- Needed: 40,000 a year of the bar that takes a crank's motion to one pair of legs in a toy walking robot.
- Three pins cross it in a straight line, measured from the crank pin: crank pin at 0, rocker pin at 24 mm, hip pin of the outer leg at 48 mm.
- All three are smooth 4.75 mm snap pins on which the bar turns. Their lips spring to 5.5 mm and need a recess beyond a 4.9 mm hole. Collars are 5.9 mm across and stand 0.7 mm into the bar.
- The bar fills one layer of an 8 mm stack, with moving parts on both sides.
- Worst load: a jammed leg puts 19 N across the bar at the crank pin, reacted at the rocker pin.
- It is also a loose building block: its holes should follow the system's 8 mm pitch.

The pins stand three pitches apart, so a straight beam with seven holes at 8 mm takes them all and leaves four free for other builds. It is ABS from a two-plate mould.

A thickness of 7.8 mm leaves 0.2 mm between layers. Every hole is 4.9 mm, which gives the pivots 0.15 mm of play. Counterbores of 6.2 x 0.8 mm at both ends take a collar on one side and let the lips open on the other, so the bar fits either way round.

The beam is 7.4 mm wide. Solid, it would sink, so pockets 3 mm deep from each face leave a 1.8 mm web, and rings 7.3 mm across stay round the holes. The worst section is at the rocker pin: 19 N x 24 mm = 456 N mm on about 46 mm³ gives 10 MPa, a quarter of what ABS bears.

CAD program (CadQuery, mm):

```python
"""Link."""

import math
import cadquery as cq

PITCH = 8
BEAM_T, BEAM_W = 7.8, 7.4
HOLE_D, SEAT_D, SEAT_H, HOLE_LEAD = 4.9, 6.2, 0.8, (0.02, 0.2)  # pin hole, its counterbores and its lead-in
RING_D, POCKET_W, POCKET_H = 7.3, 5.1, 3.0  # coring between the holes
DRAFT = 0.6
SEAT_DRAFT = 4
SLOPE = math.tan(math.radians(DRAFT))


def pin_hole(length=BEAM_T, beyond=1):
    """A pin hole along z, counterbored at both ends; it runs on beyond the faces. It has no draft, because in other builds it must also grip fixing pins."""
    seat = length / 2 - SEAT_H
    upper = [
        (HOLE_D / 2, seat - HOLE_LEAD[1]),
        (HOLE_D / 2 + HOLE_LEAD[0], seat),
        (SEAT_D / 2, seat),
        (SEAT_D / 2 + (SEAT_H + beyond) * math.tan(math.radians(SEAT_DRAFT)), length / 2 + beyond),
        (0, length / 2 + beyond),
    ]
    lower = [(r, -z) for r, z in reversed(upper)]
    return cq.Workplane("XZ").polyline(upper + lower).close().revolve(360, (0, 0), (0, 1))


def pocket():
    """A coring pocket midway between two holes, drafted from the upper face down to its floor."""
    tool = cq.Workplane("XY", origin=(0, 0, BEAM_T / 2))
    for depth in (0, POCKET_H):
        w = POCKET_W / 2 - depth * SLOPE
        r = RING_D / 2 + depth * SLOPE
        x = PITCH / 2 - math.sqrt(r**2 - w**2)
        waist = PITCH / 2 - r
        tool = (
            tool.workplane(offset=-depth)
            .moveTo(-x, -w)
            .lineTo(x, -w)
            .threePointArc((waist, 0), (x, w))
            .lineTo(-x, w)
            .threePointArc((-waist, 0), (-x, -w))
            .close()
        )
    return tool.loft(ruled=True)


centres = [(PITCH * k, 0) for k in range(7)]
middles = [((a[0] + b[0]) / 2, 0) for a, b in zip(centres, centres[1:])]
length = centres[-1][0]

pocket_solid = pocket().val()
pockets = cq.Workplane("XY").pushPoints(middles).eachpoint(lambda loc: pocket_solid.moved(loc))
hole_solid = pin_hole().val()
holes = cq.Workplane("XY").pushPoints(centres).eachpoint(lambda loc: hole_solid.moved(loc))

result = (
    cq.Workplane("XY", origin=(length / 2, 0, 0))
    .slot2D(length + BEAM_W, BEAM_W)
    .extrude(BEAM_T / 2, taper=DRAFT)
    .cut(pockets)  # coring pockets
    .mirror("XY", union=True)
    .cut(holes)
)
```
